The owner of a desktop robot lifts this cover off by hand to change two cells, and it must stay on when the robot falls. From the centre of the circuit board's top face, in mm: the cells are 18.4 across (18.7 at most) and 65 long, with axes at y = ±9.55 and 10.7 up, in a holder 40 wide whose sides are 13 high over the middle 52.6; the board is 1.6 thick, ends at y = -21.2 in front, and has a slot 12.8 x 3.6 that begins at y = 21.2. Nothing may hang more than 6 below the datum, a hand may press on top with 100 N, and 200 are made a year.

A cover that springs over the holder needs no screws or tools. PETG is tough enough to flex, and the cover prints on its top with the walls rising.

The roof is 2.8 mm thick, with its inside at 20.2 mm. That just admits the thickest cell and leaves 0.3 mm over a usual one, so a hand's 100 N lands on the steel cans and not on the walls. A keel between the cells keeps them in place.

Two hooks, 12 mm wide, reach 5.5 mm below the board's top, one at the front edge and one through the slot. Their barbs catch 1 mm under the board, with faces 20° off flat. The slot leaves the rear hook room to spring back by that 1 mm when a fingertip pulls its tail. The hooks bend across the printed layers, which is the cover's weak point, so the side wall above must share the bending.

The model, in FreeCAD:

```python
"""Cell cover. Springs over the holder and hooks under the power deck; roof and keel keep the cells down. A fingertip behind the rear hook's tail lets it go."""

import math

import FreeCAD as App
import Part
from FreeCAD import Vector

BOARD_T = 1.6
NOTCH_Y = 21.2
CELL_D = 18.4
CELL_Z = 10.7
BAY_D = 18.7  # takes the thickest 18650 cells
HOLDER_W = 40
HOLDER_TAB_H = 13
COVER_L, COVER_H, COVER_LIFT, COVER_WALL = 50, 23, 1.5, 1.8
COVER_TOP_Y, COVER_KNEE, COVER_SKIRT = 20.8, (22.4, 11.1), (24.6, 7.4)
COVER_EDGE, COVER_BLEND, COVER_HEM_R = 0.6, 3, 0.8
COVER_PLAY, KEEL_TIP_W, KEEL_W, KEEL_Z = 0.2, 2.2, 6, 15
HOOK_W, HOOK_T, HOOK_L, HOOK_TIP_T = 12, 2, 5.5, 1.5
BARB, BARB_ANGLE, BARB_LAND = 1, 70, 0.5  # under the power deck


def prism(points, length):
    corners = [Vector(-length / 2, y, z) for y, z in points]
    return Part.Face(Part.makePolygon(corners + corners[:1])).extrude(Vector(length, 0, 0))


def skirt_edges(shape, z):
    return [e for e in shape.Edges if abs(abs(e.CenterOfMass.y) - COVER_SKIRT[0]) < 0.01 and abs(e.CenterOfMass.z - z) < 0.01 and e.Length > COVER_L - 0.01]


inner, roof, wall = HOLDER_W / 2 + COVER_PLAY, CELL_Z - CELL_D / 2 + BAY_D, COVER_TOP_Y - COVER_WALL
half = [(COVER_TOP_Y, COVER_H), COVER_KNEE, COVER_SKIRT, (COVER_SKIRT[0], COVER_LIFT), (inner, COVER_LIFT), (inner, HOLDER_TAB_H + 0.5), (wall, roof), (KEEL_W / 2, roof), (KEEL_TIP_W / 2, KEEL_Z)]
root, back, tip, catch = NOTCH_Y + COVER_PLAY, NOTCH_Y + COVER_PLAY + HOOK_T, NOTCH_Y - BARB, -BOARD_T - COVER_PLAY / 2
edge = catch - (root - tip) / math.tan(math.radians(BARB_ANGLE))

cover = prism([*half, *((-y, z) for y, z in reversed(half))], COVER_L)
cover = cover.makeFillet(COVER_BLEND, skirt_edges(cover, COVER_SKIRT[1]))  # the knee above it stays a crease
cover = cover.makeFillet(COVER_HEM_R, skirt_edges(cover, COVER_LIFT))
cover = cover.makeChamfer(COVER_EDGE, [e for e in cover.Edges if e.CenterOfMass.z > COVER_H - 0.01])

# hooks
hook = prism([(back + 1, COVER_LIFT), (back + 1, COVER_LIFT + COVER_HEM_R), (root - 1, COVER_LIFT), (root, COVER_LIFT - 1), (root, catch), (tip, edge), (tip, edge - BARB_LAND), (back - HOOK_TIP_T, -HOOK_L), (back, -HOOK_L), (back, COVER_LIFT - 1)], HOOK_W)
cover = cover.multiFuse([hook, hook.mirror(Vector(0, 0, 0), Vector(0, 1, 0))]).removeSplitter()

result = cover
Part.show(result)
```
